In front of a mower's stereo camera the silver-painted shell slopes down at 13° and could throw sunlight into the lenses. This piece covers the part of that slope nearest the lenses with a dark surface. The slope is about 120 mm long and is the floor of a channel. It is 99 mm wide 10 mm from its upper end and 91 mm wide 76 mm from that same end, measured down the slope, and its side walls are about 5 mm high at the second of these places and run out toward the slope's lower end. The piece must not rise into the view of the lenses, which look out 21.5 mm above the slope's upper end and 26 mm ahead of it. It carries no load but rain, leaves and a cleaning cloth, and lies in full sun. The yearly number is 30,000.

A flat, dark plate is enough if its top is matt. A glossy one would still mirror about a tenth of a low sun into the lenses, so the mould gets a fine grain there. Black ASA keeps its colour in the sun, and the shell's paint needs no masking for a second colour.

The plate is 66 mm long and follows the channel's taper, from 93 mm wide at the top to 87 mm below. About 2 to 3 mm stay free at each side, so it drops in without touching the painted walls, and water can run off beside it. Below the plate, about 45 mm of the slope stays silver. As a mirror leaning 13°, it throws sunlight back up 26° steeper than it came. The lenses lie 28 to 39° above that part, so it dazzles them only when the sun is 2 to 13° high straight ahead, and then the sun shines into them directly anyway. From a higher sun, they still get what the paint scatters.

It is 2.2 mm thick, which fills easily in the mould, stays flat and remains far below the lenses. Its underside is plain, for bonding over the whole face, so no screw hole goes through the shell. The upper edge is bevelled by 0.8 mm all round, so that a cloth or a leaf doesn't catch. The lower corners have a radius of 6 mm.

CAD program (CadQuery, mm):

```python
"""Camera tray."""

import math
import cadquery as cq


def outline(z, grow):
    """The tray's rounded outline at height z, grown outward by grow."""
    slope = (46.5 - 43.5) / (76 - 10)
    side = grow * math.hypot(1, slope)
    front = (76 + grow, 43.5 - grow * slope + side)
    rear = (10 - grow, 46.5 + grow * slope + side)
    corners = [front, rear, (rear[0], -rear[1]), (front[0], -front[1]), front]
    return (
        cq.Sketch()
        .polygon(corners)
        .vertices(">X")
        .fillet(6 + grow)
        .reset()
        .vertices("<X")
        .fillet(max(1 + grow, 0.3))
        .reset()
        .moved(cq.Location((0, 0, z)))
    )


def tiers(*levels):
    """A drafted solid: the outline at each level (z, grow), joined by straight walls."""
    return (
        cq.Workplane("XY")
        .placeSketch(*(outline(z, grow) for z, grow in levels))
        .loft(ruled=True, clean=False)
    )


result = tiers((0, 0), (1.4, -0.05), (2.2, -0.9))
```
